Each shelf runner in a 200 °C drying oven hangs from two uprights by hooks like this one, which must go in by hand but not come free by a lift or a forward pull alone. The upright's face is 1.5 mm thick with 10.5 mm free behind it, and has slots 13 mm wide and 15 mm high with a hump, 7 mm wide and 3.5 mm high, in the middle of the lower edge; the runner's 1.5 mm ear lies flat on that face, with a notch 13.6 mm wide that rises 11 mm from the slot's lower edge, and at least 11.2 mm of flat ear ahead of the notch. With a full 300 N shelf pulled out, a front hook takes 142 N downward and about 40 N toward the chamber, in moist air; 4800 are needed a year.

Neither a lift nor a pull may free the hook, so its tip points forward behind the upright's face. It is a U of 1.2 mm stainless steel 304, laser-cut and bent, 11 mm high.

One leg lies on the runner's ear, where its 11 x 11 mm flat is welded. The other reaches 6.3 mm past the slot's front edge. The 3.6 mm between the legs takes ear and upright, 3.0 mm together, with 0.6 mm of play.

The back of the U drops into the 3 mm space between hump and front edge. A forward pull only drives the tip deeper. To take the runner off, one lifts it over the 3.5 mm hump, which the 4 mm above the hook just allows, pushes it back and draws it out.

The hook stands on the slot's lower edge with 1.2 x 1.5 mm: 142 N / 1.8 mm² = 79 MPa. Where it spans from ear to upright, it stands on edge, so bending is slight.

The part in CadQuery (millimetres):

```python
"""Runner hook. Its tip points forward behind the upright's face, so neither a lift nor a pull on the shelf frees it.

x runs forward from the slot's middle, and z from the upright's face toward the chamber. y is upright, and its zero lies at half the
hook's height, 5.5 above the slot's lower edge.
"""

import cadquery as cq

PLATE = 1.5
HOOK_H, HOOK_SHEET, HOOK_AT = 11, 1.2, 5  # a runner's hook; its back stands so far before the slot's middle
HOOK_LAP, HOOK_BACK, HOOK_TIP = 11, 1.2, 6  # its straights

inner = HOOK_SHEET  # bend radii
outer = inner + HOOK_SHEET

result = (
    cq.Workplane("XZ")
    .moveTo(HOOK_AT + 1.5 * HOOK_SHEET + HOOK_LAP, PLATE + HOOK_SHEET)
    .hLine(-HOOK_LAP)
    .tangentArcPoint((-outer, -outer))
    .vLine(-HOOK_BACK)
    .tangentArcPoint((outer, -outer))
    .hLine(HOOK_TIP)
    .vLine(HOOK_SHEET)
    .hLine(-HOOK_TIP)
    .tangentArcPoint((-inner, inner))
    .vLine(HOOK_BACK)
    .tangentArcPoint((inner, inner))
    .hLine(HOOK_LAP)
    .close()
    .extrude(HOOK_H / 2, both=True)
)
```
